This lever turns a cam's motion into the side-to-side sweep of a ball launcher, up to 42 cycles a minute, unlubricated and indoors.

Datum: the lever's vertical pivot axis; y to the rear; z = 0 at the lowest plane allowed for the lever.
- Pivot: a 10 mm reamed bore in the hub above, from z = 11.5 to 24.3. A 12 mm washer on top, at z = 24.5, keeps the lever up on the hub's rim; a 3.5 × 9.5 mm thread-forming screw holds it.
- Cam: 26 mm across, from z = 1.5 to 11.3. Its centre circles at 7 mm radius about y = 28.
- Fixed pin: 5 mm across, reaching up to z = 6. It can be set anywhere from the pivot to 22 mm in front, and slides out to 23.7 mm as the lever swings.

Walls stand at x = ±36. In front stands a fixed post, 20 mm square, up to z = 9.5; at mid-sweep its rear face is 31 mm from the pivot. Play must stay near 0.05 mm. If the machine is held at its widest sweep, the cam pushes with 157 N at y = 35 and the pin with 250 N, for 2 s. 3,000 a year.

Pin, cam and pivot all slide on this piece without oil, so it is acetal. A moulding gives the shape; groove, fork and journal are moulded with stock and milled, because draft alone would use up the 0.05 mm of play.

The groove is 5.05 mm wide and closed above by a 4 mm roof, which ties its two 3.3 mm walls together. It runs past the pivot, so the pin can reach the point of no sweep. In front it leaves 0.5 mm beyond the pin's farthest place. The nose round it ends 30 mm from the pivot, 1 mm short of the post, so it can't grow longer.

The fork is 26.05 mm wide, and its bed clears the cam by 0.8 mm. A prong only 3.7 mm thick would see 157 × 14.8 / (10.5 × 3.7²/6) = 97 MPa at its root, more than acetal bears. A 2.5 mm flange along the top, reaching about 8 mm outward, brings that to about 30 MPa.

The 9.95 mm journal is part of the lever, with a pilot hole for the screw that holds the washer.

The part in CadQuery (millimetres):

```python
"""Sweep lever. The groove in front takes the slider's pin, the fork behind takes the cam. They and the journal are moulded with stock, and milled.."""

import cadquery as cq

WALL = 2.5
DRAFT = 1
RIB_DRAFT = 0.6
PILOT_35 = 2.8
SLIDER_PIN = 5
HUB_DEPTH = 11
LEVER_Y = 41
LEVER_Z = 190.5
LEVER_H = 10.5
LEVER_NOSE = 24.2
LEVER_JOURNAL = 10
LEVER_ROOF, LEVER_WALL, LEVER_PLAY = 4, 3.3, 0.05  # groove, fork and journal are machined
CAM_D = 26
CAM_THROW = 7
DECK_Z = 213
SHEET = 2
DECK_TOP = DECK_Z + SHEET
SHAFT_Y = 69


def at(y, z):
    """A level workplane on the lever's centre line."""
    return cq.Workplane("XY", origin=(0, y, z))


LEVER_TOP, LEVER_SHOULDER = DECK_TOP - LEVER_Z, DECK_Z - HUB_DEPTH - 0.1 - LEVER_Z
LEVER_CROTCH, LEVER_END = SHAFT_Y - LEVER_Y - CAM_THROW - 0.8, SHAFT_Y - LEVER_Y + CAM_THROW + 4
LEVER_FORK, LEVER_GROOVE, GROOVE_END = (CAM_D + LEVER_PLAY) / 2, (SLIDER_PIN + LEVER_PLAY) / 2, 0.6

crotch, end, outside, nose = LEVER_CROTCH, LEVER_END, LEVER_FORK + 3.7, LEVER_GROOVE + LEVER_WALL

arm = (
    at((crotch - LEVER_NOSE) / 2, LEVER_H)
    .slot2D(crotch + LEVER_NOSE + 2 * nose, 2 * nose, 90)
    .extrude(-LEVER_H, taper=RIB_DRAFT)
)
prongs = (
    at(0, LEVER_H)
    .moveTo(-outside, end)
    .lineTo(-outside, crotch)
    .threePointArc((0, crotch - outside), (outside, crotch))
    .lineTo(outside, end)
    .close()
    .extrude(-LEVER_H, taper=RIB_DRAFT)
)

# flange that stiffens the prongs
side = [(nose - 1.3, -12), (outside + 8.3, 6), (outside + 8.3, crotch), (outside - 0.7, end - 1)]
outline = side + [(-x, y) for x, y in reversed(side)]
flange = (
    at(0, LEVER_H)
    .placeSketch(cq.Sketch().polygon(outline + outline[:1]).vertices(">X or <X").fillet(8))
    .extrude(-WALL, taper=DRAFT)
)

shoulder = at(0, LEVER_H).circle((LEVER_JOURNAL + 2.6) / 2).extrude(LEVER_SHOULDER - LEVER_H, taper=RIB_DRAFT)
journal = at(0, LEVER_SHOULDER).circle((LEVER_JOURNAL - LEVER_PLAY) / 2).extrude(LEVER_TOP - LEVER_SHOULDER)

fork = at(crotch + CAM_D / 2, 0).slot2D(CAM_D + 2 * LEVER_FORK, 2 * LEVER_FORK, 90).extrude(LEVER_H)
groove = (
    at((GROOVE_END - LEVER_NOSE) / 2, 0)
    .slot2D(GROOVE_END + LEVER_NOSE + 2 * LEVER_GROOVE, 2 * LEVER_GROOVE, 90)
    .extrude(LEVER_H - LEVER_ROOF)
)
# cores out the root of the fork
core = (
    at(2.7, 0)
    .placeSketch(cq.Sketch().rect(6, 3).vertices().fillet(1))
    .extrude(LEVER_H - 2, taper=RIB_DRAFT)
)
pilot = at(0, LEVER_TOP).circle(PILOT_35 / 2).extrude(LEVER_H - 1 - LEVER_TOP, taper=RIB_DRAFT)

result = (
    prongs.union(arm)
    .union(flange)
    .union(shoulder)
    .union(journal)
    .cut(fork)
    .cut(groove)
    .cut(core)
    .cut(pilot)
)
```
